Seal the joint between a motor housing and the electronics box on top of it.

- Datum: x from the housing's centreline, y from the motor's mounting face.
- The housing offers a flat frame, 63.4 wide, from y 48.3 to 166. Its band is 3.6 wide and broadens inward round the screws and dowels.
- The box stands on four metal feet, 7 across, at x ±25, y 54 and 137. They hold the two faces 1.6 apart.
- Two 3 mm dowels pass through at x ±25, y 85.
- The space inside the frame must stay open for leads.
- The faces reach about 85 °C; one is cast and painted.
- IP54, and still tight after the box has been taken off and refitted.
- 6,000 a year.

Because the feet fix the gap, thickness is the main choice. A 2 mm sheet closes to 1.6, a squeeze of 20 %: enough to follow a painted casting, and light enough for four screws. Silicone keeps its spring at 85 °C, so the gasket can be used again after service.

The outline follows the housing's frame. The inner edge reaches 0.2 past the metal band, which makes the strip 3.8 wide. Round each foot is a 7.5 hole, so the rubber cannot creep under the metal contact, and the strip widens there to keep at least 1.4 of material on the inner side. That inner rim hangs 1.5 past the metal and only keeps the hole closed; the seal runs round the outer side of the foot, where at least 1.9 of rubber lies on the frame. The dowel holes are 3.2 and hold the gasket in place while the box is lowered.

It is cut in one piece on a steel-rule die, with no joint at the corners.

The model, in CadQuery:

```python
"""Base gasket."""

import math
import cadquery as cq

FLANGE = 70
DRAFT_OUT = 1.5
FLANK_X = 32
FLANK_Z = 23.5
SHOULDER_Y = 48
HOUSING_END = 166
DOWEL_HOLE = 3.2
DECK_Z = FLANGE / 2
FRAME_W = 3.6
BOX_SCREW_X = 25
BOX_SCREWS = [(side * BOX_SCREW_X, y) for y in (54, 137) for side in (-1, 1)]  # one through each foot of the box
BOX_DOWELS = [(side * BOX_SCREW_X, 85) for side in (-1, 1)]
FOOT_D = 7
BASE_GASKET_T = 2


def tan(degrees):
    return math.tan(math.radians(degrees))


def mirrored(right):
    """A whole outline from its right half."""
    return right + [(-p[0], *p[1:]) for p in reversed(right)]


def oblong(half, y0, y1, radius):
    return mirrored([(half, y0, radius), (half, y1, radius)])


def bend(before, corner, after, radius):
    """Start, middle and end of the arc that rounds a corner."""
    at = cq.Vector(*corner)
    back, on = (cq.Vector(*before) - at).normalized(), (cq.Vector(*after) - at).normalized()
    half = back.getAngle(on) / 2
    reach = radius / math.tan(half)
    return at + back * reach, at + (back + on).normalized() * (radius / math.sin(half) - radius), at + on * reach


def outline(corners):
    """A closed wire from corners (x, y, radius), counter-clockwise."""
    bends = [bend(before[:2], corner[:2], after[:2], corner[2])
             for before, corner, after in zip(corners[-1:] + corners[:-1], corners, corners[1:] + corners[:1])]
    last = bends[-1][2]
    wire = cq.Workplane("XY").moveTo(last.x, last.y)
    for start, middle, end in bends:
        wire = wire.lineTo(start.x, start.y).threePointArc((middle.x, middle.y), (end.x, end.y))
    return wire.close()


DECK_HALF = FLANK_X - (DECK_Z - FLANK_Z) * tan(DRAFT_OUT)
DECK_Y = SHOULDER_Y + (DECK_Z - FLANK_Z) * tan(DRAFT_OUT)


def tray_outline(inset, web):
    """Inside of the housing's top frame, round the webs of the box screws and dowels."""
    wall, boss = DECK_HALF - FRAME_W - inset, BOX_SCREW_X - web / 2 - inset
    half, front = web / 2 + inset, BOX_SCREWS[0][1]
    right = [(boss, DECK_Y + FRAME_W + inset, 2), (boss, front + half, 3.5), (wall, front + half, 2)]
    for y in (BOX_DOWELS[0][1], BOX_SCREWS[2][1]):
        right += [(wall, y - half, 2), (boss, y - half, 3.5), (boss, y + half, 3.5), (wall, y + half, 2)]
    return mirrored(right + [(wall, HOUSING_END - FRAME_W - inset, 2)])


window = outline(tray_outline(0.2, FOOT_D + 3)).extrude(BASE_GASKET_T)

result = (
    outline(oblong(DECK_HALF, DECK_Y, HOUSING_END, 1))
    .extrude(BASE_GASKET_T)
    .cut(window)
    .pushPoints(BOX_SCREWS)
    .circle((FOOT_D + 0.5) / 2)
    .cutBlind(BASE_GASKET_T)
    .pushPoints(BOX_DOWELS)
    .circle(DOWEL_HOLE / 2)
    .cutBlind(BASE_GASKET_T)
)
```
